A welding cart carries its hoses and cables in hanging coils beside a sheet-steel rack. This part holds the coils.

- The rack is an upside-down channel, 260 mm wide outside, with 3 mm sides 32 mm deep. Datum: the channel's centre line and the underside of its top.
- Both sides may be welded to, and the outer one may be drilled. The other has a row of slots, 26 mm long and 10 mm high, centred 16 mm below the datum, with 22 mm of metal between them. The part must stay within 30 mm below the datum inside the channel.
- The coils take up 190 mm, beginning 30 mm beyond the rack's side. The thickest hose is 30 mm and must not slip off the end.
- Load: 10 kg of coils, centred 125 mm beyond the side, plus a 200 N downward pull at the far end.
- Nothing may reach further than 320 mm from the rack's side.
- Workshop dust and spatter; hoses are lifted on and off daily.
- 300 a year.

The pull at the end sets the size. At the rack's side it gives 200 N × 0.26 m plus 100 N × 0.125 m, about 65 N m. A 16 mm round bar sees about 160 MPa there, less than half the yield of S355.

A short stub welded to one 3 mm side would put all of that moment into thin sheet. I run the bar through the outer side and right across the channel to the inner face of the other. There it lands between two slots, 1 mm from the nearer, so that weld runs under the bar and up its other flank. The two welds, 257 mm apart, then carry the moment as a pair of forces of about 250 N.

The bar's axis lies 16 mm under the channel's top. Outside, it runs straight for 228 mm, which takes all the coils, and then turns up. The end stands 52 mm above the bar's upper surface, more than the thickest hose. One bend at 32 mm radius, twice the bar's diameter, makes the whole shape, so a plain bender is enough. Round stock also leaves no edge along the bar to cut a hose. Its upturned end would, if it were only cut off square: that leaves a sharp rim, and hoses are lifted over it daily. So I round the rim to a radius of 3 mm before the bar is coated. Black powder coating protects it.

CAD program (CadQuery, mm):

```python
"""Hose hook. x = 0 is the channel's centre line, and the hook points toward -x. z = 0 is the floor: the underside of the channel's top is at HANDLE_TOP."""

import cadquery as cq

HANDLE_TOP = 992
RACK_HALF = 130
RACK_T = 3
HOOK_D, HOOK_Y, HOOK_X, HOOK_UP, HOOK_R = 16, 400, -390, 60, 32
HOOK_Z = HANDLE_TOP - 16
HOOK_START = RACK_HALF - RACK_T - 0.1

hook_path = (
    cq.Workplane("XZ", origin=(0, HOOK_Y, 0))
    .moveTo(HOOK_START, HOOK_Z)
    .lineTo(HOOK_X + HOOK_R, HOOK_Z)
    .tangentArcPoint((HOOK_X, HOOK_Z + HOOK_R), relative=False)
    .lineTo(HOOK_X, HOOK_Z + HOOK_UP)
)

hook = (
    cq.Workplane(cq.Plane(origin=(HOOK_START, HOOK_Y, HOOK_Z), xDir=(0, 1, 0), normal=(-1, 0, 0)))
    .circle(HOOK_D / 2)
    .sweep(hook_path)
    .faces(">Z")
    .edges()
    .fillet(3)  # hoses are lifted over this rim
)

result = hook
```
